A propeller pump in a pool robot throws about 12 m³/h of water straight up. It needs a housing that guides the flow and keeps a 12 mm test finger out from above. Heights are in mm above the lid on which the pump stands, on the pump's axis:
- Propeller: 61 across, from 29 to 44, turning at 2,800 rpm. Its shaft ends at 53.
- Four support posts with tops at 21, on radius 46 at 30°, 150°, 210° and 330°, for 3.5 mm screws from above.
- Water enters from all sides below 21.
- An outlet guard with a 62 bore sits on top at 70. Its four lugs, 6 wide and 4 long, point down at radius 31.5 to 33.3, at 0°, 90°, 180° and 270°.

It works under chlorinated water. Yearly need: 10,000.

Flow and finger safety can share one ABS moulding. The bore runs about 1 mm from the propeller's tips: close enough to limit the water that slips back, and wide enough for moulding tolerances. Below the propeller the mouth flares to radius 37, so that water coming in from the side turns upward without a sharp edge.

Above it, two rings on a cross of bars keep fingers out. They take little swirl out of the jet: the rings can't, and the cross's four arms are only 8 mm high and stand 30 mm apart at the outer ring. The widest gap, between outer ring and bore, is 11.1 mm, so the 12 mm finger stops there. The bars lie from 55 to 63, which is 2 mm above the shaft's end. Rings and bars taper both ways from their middle, where the two mould halves meet, so no slide is needed.

The wall is 2 to 2.5 mm thick, and up to 2.9 mm in the flare. Four ears, 3 mm thick, rest on the posts, and four notches in the top edge take the guard's lugs.

CAD program (CadQuery, mm):

```python
"""Duct. Bell mouth and nozzle round the impeller. Its stator leaves no gap of 12 for a finger, but takes out little swirl. The lid's top is at z = 181."""

import cadquery as cq

WALL, RIB = 3, 1.8
CLEAR_D = 3.8
OUTLET_D = 62
TUB_Z = (22, 178)
LID_TOP = TUB_Z[1] + WALL
DUCT_Z = (LID_TOP + 21, 251)
DUCT_SCREW_R = 46
DUCT_SCREW_ANGLES = (30, 150, 210, 330)
STATOR_Z, STATOR_H, STATOR_RINGS = 240, 8, (7, 19.2)
GUARD_LUGS = 4


def spun(corners, rounded, radius):
    """A profile (radius, z) revolved about z, with one of its corners rounded."""
    profile = (
        cq.Sketch()
        .polygon(corners + corners[:1])
        .vertices(cq.selectors.NearestToPointSelector((*rounded, 0)))
        .fillet(radius)
    )
    return cq.Workplane("XZ").placeSketch(profile).revolve(360, (0, 0, 0), (0, 1, 0))


(bottom, top), r = DUCT_Z, OUTLET_D / 2

# Bell mouth and nozzle
flare = (r + 3.1, bottom + 6)
duct = spun([(0, bottom), (r + 9.4, bottom), (r + 9.3, bottom + 1), flare, (r + 2.5, top), (0, top)], flare, 6)

# Screw lugs
lug = (
    cq.Workplane("XY", origin=(DUCT_SCREW_R - 4, 0, bottom))
    .placeSketch(cq.Sketch().rect(20, 11).vertices().fillet(4))
    .extrude(WALL, taper=1)
    .cut(cq.Workplane("XY", origin=(DUCT_SCREW_R, 0, bottom)).circle(CLEAR_D / 2).extrude(WALL))
)
for angle in DUCT_SCREW_ANGLES:
    duct = duct.union(lug.rotate((0, 0, 0), (0, 0, 1), angle))

# Bore
throat = (r + 0.6, bottom + 4.5)
duct = duct.cut(
    spun([(0, bottom), (r + 6, bottom), throat, (r + 0.2, STATOR_Z), (r + 0.5, top), (0, top)], throat, 8)
)

# Stator
rib = (
    cq.Workplane("XY", origin=(0, 0, STATOR_Z))
    .rect(2 * r + 2.4, RIB)
    .extrude(STATOR_H / 2, both=True, taper=2)
)
stator = rib.union(rib.rotate((0, 0, 0), (0, 0, 1), 90))
low, high = STATOR_Z - STATOR_H / 2, STATOR_Z + STATOR_H / 2
for ring in STATOR_RINGS:
    stator = stator.union(
        cq.Workplane("XZ")
        .polyline([
            (ring - 0.9, STATOR_Z), (ring - 0.7, low), (ring + 0.7, low),
            (ring + 0.9, STATOR_Z), (ring + 0.7, high), (ring - 0.7, high),
        ])
        .close()
        .revolve(360, (0, 0, 0), (0, 1, 0))
    )
duct = duct.union(stator)

# Notches for the guard's lugs
notches = (
    cq.Workplane(cq.Plane((0, 0, top), (1, 0, 0), (0, 0, -1)))
    .polarArray(r + 1, 0, 360, GUARD_LUGS)
    .rect(8, 6.4)
    .extrude(4.2, taper=2)
)
duct = duct.cut(notches)

result = duct
```
